The steering arm of a walk-along truck folds about a cross-axis between two fixed side plates. Springs and a cable lie between those plates, open to fingers from the front. Close that gap. All sizes are from the fold axis.

- The side plates have round heads of 46 radius. Their inner faces are 42 apart, their outer faces 58.
- The arm's side walls pass outside them, 60 apart.
- The arm's front wall ends at a radius of 53, about 47° above the horizontal when upright. It folds away to the rear by 75°.
- Cover the front from 40° above to 45° below the horizontal.
- Hands may lean on it with 300 N, and the side plates should not spread when the arm is pulled sideways.
- It is never removed.
- 200 a year.

The round heads of the side plates already give the shape. A strip rolled to a 46 mm inner radius lies on both rims and is welded there. It closes the gap and ties the two plates together, so a sideways pull on the arm loads them as one box.

S235 strip 4 mm thick brings the outside to 50, and the arm's front wall stays over 5 mm away. A 300 N push on the 42 mm span between the plates is a small load for that thickness.

The strip is 50 wide. That is 4 mm short of the outer faces on each side and 5 mm from the arm's walls. It rests on 4 mm of each rim and leaves a 4 mm ledge, so a 3 mm fillet weld stays 1 mm inside the outer faces. A strip 56 wide would leave a ledge of only 1 mm: the fillet would stand 2 mm past the outer faces, and the arm's walls pass them at 1 mm. The rolled part covers 82°. A straight 5 mm lip at each end extends it to about 42° above and 52° below the horizontal. The blank is a laser-cut rectangle.

CAD program (OpenSCAD, mm):

```openscad
// Tiller cowl.

$fn = 180;

TILLER_W = 68;
TILLER_T = 4;
YOKE_R = 46;
YOKE_T = 8;
COWL_T = 4;
COWL_ANGLES = [144, 226];
COWL_LIP = 5;
YOKE_Y = TILLER_W / 2 - TILLER_T - 1;

function polar(r, degrees, centre = [0, 0]) = centre + r * [cos(degrees), sin(degrees)];

// One face of a rolled strip, with a straight lip at each end.
function rolled_line(r, low, high, lip) =
    let (steps = ceil($fn * (high - low) / 360))
    [
        polar(lip, low - 90, polar(r, low)),
        for (i = [0 : steps]) polar(r, low + (high - low) * i / steps),
        polar(lip, high + 90, polar(r, high))
    ];

// The section of a rolled sheet with inner radius r and thickness t.
module band(r, t, angles, lip) {
    outer = rolled_line(r + t, angles[0], angles[1], lip);
    inner = rolled_line(r, angles[0], angles[1], lip);
    polygon(concat(outer, [for (i = [len(inner) - 1 : -1 : 0]) inner[i]]));
}

// half of each rim stays free for the weld
rotate([90, 0, 0])
    linear_extrude(height = 2 * (YOKE_Y - YOKE_T / 2), center = true)
        band(YOKE_R, COWL_T, COWL_ANGLES, COWL_LIP);
```
